The brush roller of a robot vacuum needs a closed gearbox at its right end. This part is the half that holds motor, gears and roller.

Datum: roller axis; y forward, z up; x = 0 at the motor's face, right positive.
- Motor: 27.7 mm across, axis at (22.0, 31.5), 10 mm boss, two M2.5 screws 16 mm apart, square to the line of shafts.
- Idler: 2 x 12 mm pin at (8.3, 11.8); gear hub from x 3.7, wheel 39.5 mm across.
- Roller gear: 20.3 mm across; journal 9.52 mm, x 0.2 to 6.3, inside a 13.4 mm cup that opens at x 4.
- Lid: meets this part at x 10.9; its recess reaches x 12.4, 1.15 mm outside a gear room of radius 11.5, 20.6 and 11 round the three shafts. Two 2.2 mm screws, 8 mm from the motor towards the roller, 20.6 mm to each side.
- Chassis bosses: tops at (−3, 30.5) and (42, 13.5), x −5.3; vertical 2.9 mm screws.

Roller torque peaks at 0.3 N m. Dust and hair outside. 50,000 a year.

The roller gear's teeth push with 300 / 9.6 = 31 N at the peak. I let the bearing reach up into the gear's cup, so it stands right under the teeth and the gear doesn't tilt. Its bore is 9.72 mm, and the pressure is 31 / (9.5 × 6) = 0.5 MPa. Acetal runs dry at that, so the case needs no separate bush.

The case is a cup with 2.2 mm walls that follow the two larger gears closely. Its rim carries a tongue for the lid's skirt, which keeps grease in and dust out. The idler's pin is pushed into a 1.98 mm seat.

Two feet, 2.2 mm thick, reach back beside the motor to the chassis bosses. They are flat and level, so the whole drive is lowered in and screwed down from above.

Injection moulding draws the cup along the shafts. Only the screw holes in the feet run across, and side pins form them.

The model, in CadQuery:

```python
"""Roller gear case. Seen from the right side: x is forward, y up, the origin on the motor."""

import math
import cadquery as cq

DRAFT, TALL_DRAFT = 1, 0.6  # degrees; the second on the edge of the cup's floor, the feet and the pilot holes
THIN_WALL = 2
ROOT_R = 0.8
SIDES = (1, -1)  # of the line of shafts
CLEAR = 3.3
SMALL_PILOT = 1.7
SMALL_BOSS = 5
ROLLER_TRAIN = [(0.8, 12, 48), (0.8, 12, 24)]
PIN_Z = 1
PIN_SEAT = 1.98
CASE_WALL, CASE_LIP = 2.2, 1.5
END_PLAY = 0.15
DRIVE_BORE = 9.72


def centres(train):
    """Distance of each shaft from the motor."""
    return [sum(m * (a + b) / 2 for m, a, b in train[:k]) for k in range(len(train) + 1)]


ROLLER_Y = -12
ROLLER_Z = 19
DRIVE_X, DRIVE_ANGLE, DRIVE_DEPTH, DRIVE_SPAN = 70.8, 55, 12.4, centres(ROLLER_TRAIN)[-1]
DRIVE_ROOM = [(0, 11.5), (24, 20.6), (DRIVE_SPAN, 11)]
DRIVE_LAYERS, DRIVE_HUB_Z = ((8.5, 11.5), (4, 8)), 6.3
DRIVE_EARS = [(8, 20.6), (8, -20.6)]
DRIVE_FEET, DRIVE_FOOT_X = [(-15, 49.5), (30, 32.5)], 65.5
ROLLER_MOTOR = (27.7, 37.8, 10, 2.3, 12, 16, 2.5, 2, 5)


def tan(degrees):
    return math.tan(math.radians(degrees))


def polar(r, degrees):
    return r * math.cos(math.radians(degrees)), r * math.sin(math.radians(degrees))


def turned(profile, at):
    """Revolves a profile of (radius, z) at each place."""
    solid = cq.Workplane("XZ").polyline(profile).close().revolve(360, (0, 0), (0, 1)).val()
    return cq.Workplane("XY").pushPoints(at).eachpoint(lambda loc: solid.moved(loc))


def post(at, d, z0, z1, angle=DRAFT):
    """Round bosses that have diameter d at their tip z1."""
    return turned([(0, z0), (d / 2 + abs(z1 - z0) * tan(angle), z0), (d / 2, z1), (0, z1)], at)


def bore(at, d, z0, z1, lead=0.0):
    """Holes from the mouth z0 to z1, with a lead-in."""
    mouth = [(d / 2 + lead, z0), (d / 2, z0 + math.copysign(lead, z1 - z0))] if lead else [(d / 2, z0)]
    return turned([(0, z0), *mouth, (d / 2, z1), (0, z1)], at)


def pilot(at, d, z0, z1):
    """Cored holes for thread-forming screws, from the mouth z0 to z1."""
    r, way = d / 2 + 0.03, math.copysign(1, z1 - z0)
    return turned([(0, z0), (r + 0.3, z0), (r, z0 + 0.3 * way), (r - abs(z1 - z0) * tan(TALL_DRAFT), z1), (0, z1)], at)


HERE = [(0, 0)]


def hull(circles, grow, z):
    """Outline round a row of three circles (x, r), at height z."""
    circles = [(x, r + grow) for x, r in circles]
    a, b = [90 + math.degrees(math.asin((r1 - r0) / (x1 - x0))) for (x0, r0), (x1, r1) in zip(circles, circles[1:])]

    def on(k, angle):
        x, y = polar(circles[k][1], angle)
        return circles[k][0] + x, y

    return (
        cq.Workplane("XY", origin=(0, 0, z))
        .moveTo(*on(0, a))
        .threePointArc(on(0, 180), on(0, -a))
        .lineTo(*on(1, -a))
        .threePointArc(on(1, -(a + b) / 2), on(1, -b))
        .lineTo(*on(2, -b))
        .threePointArc(on(2, 0), on(2, b))
        .lineTo(*on(1, b))
        .threePointArc(on(1, (a + b) / 2), on(1, a))
        .close()
    )


DRIVE_PIN, DRIVE_OUT = [(centres(ROLLER_TRAIN)[1], 0)], [(DRIVE_SPAN, 0)]
DRIVE_MOTOR = tuple(a + b for a, b in zip((ROLLER_Y, ROLLER_Z), polar(DRIVE_SPAN, DRIVE_ANGLE)))

joint = DRIVE_DEPTH - CASE_LIP
pin_top = DRIVE_LAYERS[1][0] - 0.3 - END_PLAY
hub_top = DRIVE_HUB_Z - END_PLAY

# Screw lugs, each reaching into the case's wall
lug_d = SMALL_BOSS + 0.6
lugs = (
    cq.Workplane("XY", origin=(0, 0, THIN_WALL))
    .pushPoints([(u, v * 0.8) for u, v in DRIVE_EARS])
    .slot2D(0.4 * DRIVE_EARS[0][1] + lug_d, lug_d, 90)
    .extrude(joint - THIN_WALL, taper=DRAFT)
)

room = (
    hull(DRIVE_ROOM, 0, DRIVE_DEPTH)
    .extrude(THIN_WALL - DRIVE_DEPTH, taper=DRAFT)
    .faces("<Z")
    .edges()
    .fillet(ROOT_R)
)

# The motor's half of the gear case: a cup, widest at its waist, with a tongue for the lid
cup = (
    hull(DRIVE_ROOM, CASE_WALL, THIN_WALL)
    .extrude(-THIN_WALL, taper=TALL_DRAFT)
    .union(hull(DRIVE_ROOM, CASE_WALL, THIN_WALL).extrude(joint - THIN_WALL, taper=DRAFT))
    .union(lugs)
    .union(hull(DRIVE_ROOM, 1.05, joint).extrude(DRIVE_DEPTH - 0.1 - joint))
    .cut(room)
    .cut(bore(HERE, ROLLER_MOTOR[2] + 0.1, 0, THIN_WALL))
    .cut(bore([(0, s * ROLLER_MOTOR[5] / 2) for s in SIDES], ROLLER_MOTOR[6] + 0.3, 0, THIN_WALL))
    .cut(pilot(DRIVE_EARS, SMALL_PILOT, joint, 4))
    .union(post(DRIVE_PIN, 5, 1, pin_top))
    .cut(bore(DRIVE_PIN, PIN_SEAT, pin_top, PIN_Z + 0.3, 0.3))
    .union(post(DRIVE_OUT, 12.6, 1, hub_top))  # the roller gear's bearing reaches in under its teeth
    .cut(bore(DRIVE_OUT, DRIVE_BORE, hub_top, 0, 0.3))
)

case = cup.rotate((0, 0, 0), (0, 0, 1), 180 + DRIVE_ANGLE)
feet = [(y - DRIVE_MOTOR[0], z - DRIVE_MOTOR[1]) for y, z in DRIVE_FEET]
case = case.union(
    cq.Workplane("XY", origin=(7, feet[1][1], 0)).box(feet[1][0] + 4.5 - 7, 7, THIN_WALL, centered=False)
)
for x, y in feet:
    foot = (
        cq.Workplane("XY", origin=(x, y + 1.1, THIN_WALL))
        .rect(9, 2.2)
        .extrude(DRIVE_FOOT_X - DRIVE_X - 4 - THIN_WALL, taper=TALL_DRAFT)
    )
    hole = cq.Workplane("XZ", origin=(x, y + 1, DRIVE_FOOT_X - DRIVE_X)).circle(CLEAR / 2).extrude(2, both=True)
    case = case.union(foot).cut(hole)

result = case
```
